- Carries gate and sensor signals from inside a power module up to its control board.
- Datum: heat sink face, directly below the pin's axis.
- Board: underside at 17 mm, 1.6 mm thick, 1.6 mm hole; at least 1 mm must show above it for soldering.
- Housing: plastic is moulded round the part up to 11 mm. Inside, its ledge has its top at 5.8 mm.
- A 0.3 mm aluminium wire is welded by ultrasound, flush with the ledge, 3.3 mm inward of the axis.
- A ceramic card begins 5.2 mm inward.
- The next pin is 3.81 mm away, and plastic must flow between them.
- Board fitting pushes and pulls along the axis.
- 2.6 million a year.

Two surfaces are needed, an upright for the board and a flat foot for the wire, so one L-shaped strip does both. At 2.6 million a year it is stamped and bent in a progressive die and plated on its carrier: nickel on the foot for the weld, tin for the solder. CuCr1Zr conducts well and is stronger than plain copper.

The strip is 0.8 mm thick and the pin 1.15 mm wide. Its 1.40 mm diagonal enters the 1.6 mm hole, and a tip narrowed to 0.7 mm finds it. The top at 20.5 mm shows 1.9 mm above the board.

Lower down the strip widens to 2.6 mm. The shoulder at 10 mm is buried in plastic and takes a pull, the foot rests on plastic and takes the push, and 1.2 mm is left between neighbours for the melt. The foot reaches 5 mm inward, past the weld but short of the ceramic. The inside bend radius equals the thickness, so the outer face does not crack.

The model, in FreeCAD:

```python
"""Pin."""

import FreeCAD as App
import Part
from FreeCAD import Vector

PITCH = 3.81
PIN_W, PIN_T, PIN_TOP, TIP_W, TIP_L = 1.15, 0.8, 20.5, 0.7, 0.6
FOOT_Z, FOOT_TO, SHOULDER_Z, BEND_R, PUNCH_R, CONTROL_W, POWER_W = 5, 5, 10, 0.8, 0.3, 2.6, 10.2
TERMINALS = {"Pin": (CONTROL_W, [0]), "Motor terminal": (POWER_W, [-1]), "Twin terminal": (POWER_W, [-0.5, 0.5]),
             "Minus terminal": (POWER_W, [0, 1]), "Triple terminal": (POWER_W, [-1, 0, 1])}


def terminal_outline(name):
    """A terminal's upright, from the bend up its left edge, over shoulder and pins and down again: x, z and corner radius."""
    width, pins = TERMINALS[name]
    bend, shoulder, top = BEND_R + PIN_T, SHOULDER_Z - FOOT_Z, PIN_TOP - FOOT_Z
    flank = [(PIN_W / 2, shoulder, PUNCH_R), (PIN_W / 2, top - TIP_L, 0), (TIP_W / 2, top, 0)]
    crest = [(k * PITCH + side * x, z, r) for k in pins for side in (-1, 1) for x, z, r in flank[::-side]]
    return [(-width / 2, bend, 0), (-width / 2, shoulder, PUNCH_R), *crest, (width / 2, shoulder, PUNCH_R), (width / 2, bend, 0)]


def make_terminal(name):
    """Upright along z, with its bond foot toward +y; z = 0 is the foot's underside, 5 mm above the heat sink face."""
    outline = terminal_outline(name)
    points = [Vector(x, -PIN_T / 2, z) for x, z, _ in outline]
    upright = Part.Face(Part.makePolygon(points + points[:1])).extrude(Vector(0, PIN_T, 0))
    corners = [Vector(x, 0, z) for x, z, r in outline if r]
    upright = upright.makeFillet(PUNCH_R, [e for e in upright.Edges
                                           if any(e.CenterOfMass.isEqual(c, 1e-5) for c in corners)])

    bottom = min(upright.Faces, key=lambda f: f.CenterOfMass.z)
    bend = bottom.revolve(Vector(0, PIN_T / 2 + BEND_R, PIN_T + BEND_R), Vector(1, 0, 0), 90)
    end = max(bend.Faces, key=lambda f: f.CenterOfMass.y)
    foot = end.extrude(Vector(0, FOOT_TO - PIN_T / 2 - BEND_R, 0))
    return upright.multiFuse([bend, foot]).removeSplitter()


result = make_terminal("Pin")
Part.show(result)
```
